We need the sheet for a servo rotor's core: 200 mm of stack in five packs of 40 mm, turning at 3,000 rpm.

The shaft is 50.06 mm across. Two straight keys, opposite each other, are 8 mm wide and stand 3 mm above it. Outside, every pack carries six glued magnets. Each spans 50 degrees, with an inner radius of 45.1 mm and 3.5 mm thick, and neighbours stand 60 degrees apart.

To even out cogging, each pack's magnets must sit 2 degrees further round than the last pack's, although the keys run straight through. I want one sheet for all five packs. The magnets need something to locate them while the glue sets. Peak torque is 105 N m. Production is 800 rotors a year.

At 0.5 mm a sheet, a rotor takes 400 and a year 320,000, so a progressive die is the only sensible process. M400-50A carries the magnets' flux with low loss.

The ring is 90 mm outside, which leaves 0.1 mm for glue. Six ribs, 7.5 mm wide and 1.2 mm high, stand between the magnets and place them.

The stagger comes from the bore. It has three pairs of keyways, at 30, 92 and 154 degrees. Since the poles repeat every 60 degrees, each pair turns the ribs by 2 degrees more. Three packs use one pair each; the other two go on the other way round and mirror the first two.

The keyways are 3.3 mm deep and 8.05 mm wide. At the peak each key takes 105/0.025/2 = 2,100 N, about 4 MPa on its flank. Six 7 mm holes on a 72 mm circle pilot the strip in the die and line up the packs for bonding.

The part in CadQuery (millimetres):

```python
"""Rotor lamination. The pair of keyways that a pack sits on, and the way round that it goes on, set the stagger of its row of magnets."""

import cadquery as cq

EDGE = 0.5
SHEET_T = 0.5
CORE_D = 90
CORE_BORE = 50
CORE_HOLE_D, CORE_HOLE_CIRCLE = 7, 72
POLES = 6
MAGNET_ROWS = 5
STAGGER = 2
POLE_RIB_W, POLE_RIB_H = 7.5, 1.2  # the ribs between which the magnets lie
KEY_W = 8
KEY_IN_CORE = 3.3
KEY_PLAY = 0.05
KEYWAY_TURNS = [180 / POLES + i * (360 / POLES + STAGGER) for i in range(MAGNET_ROWS // 2 + 1)]  # each pair of a sheet's keyways lies one stagger further on

lamination = cq.Workplane("XY").circle(CORE_D / 2).extrude(SHEET_T)

ribs = cq.Workplane("XY").rect(CORE_D + 2 * POLE_RIB_H, POLE_RIB_W).extrude(SHEET_T)
for i in range(POLES // 2):
    lamination = lamination.union(ribs.rotate((0, 0, 0), (0, 0, 1), i * 360 / POLES))

lamination = (
    lamination.faces(">Z").workplane(origin=(0, 0, 0))
    .hole(CORE_BORE)
    .faces(">Z").workplane(origin=(0, 0, 0))
    .polarArray(CORE_HOLE_CIRCLE / 2, 180 / POLES, 360, POLES)
    .hole(CORE_HOLE_D)
)

keyways = (
    cq.Workplane("XY")
    .rect(CORE_BORE + 2 * KEY_IN_CORE, KEY_W + KEY_PLAY)
    .extrude(SHEET_T)
    .edges("|Z")
    .fillet(EDGE / 2)
)
for turn in KEYWAY_TURNS:
    lamination = lamination.cut(keyways.rotate((0, 0, 0), (0, 0, 1), turn))

result = lamination
```
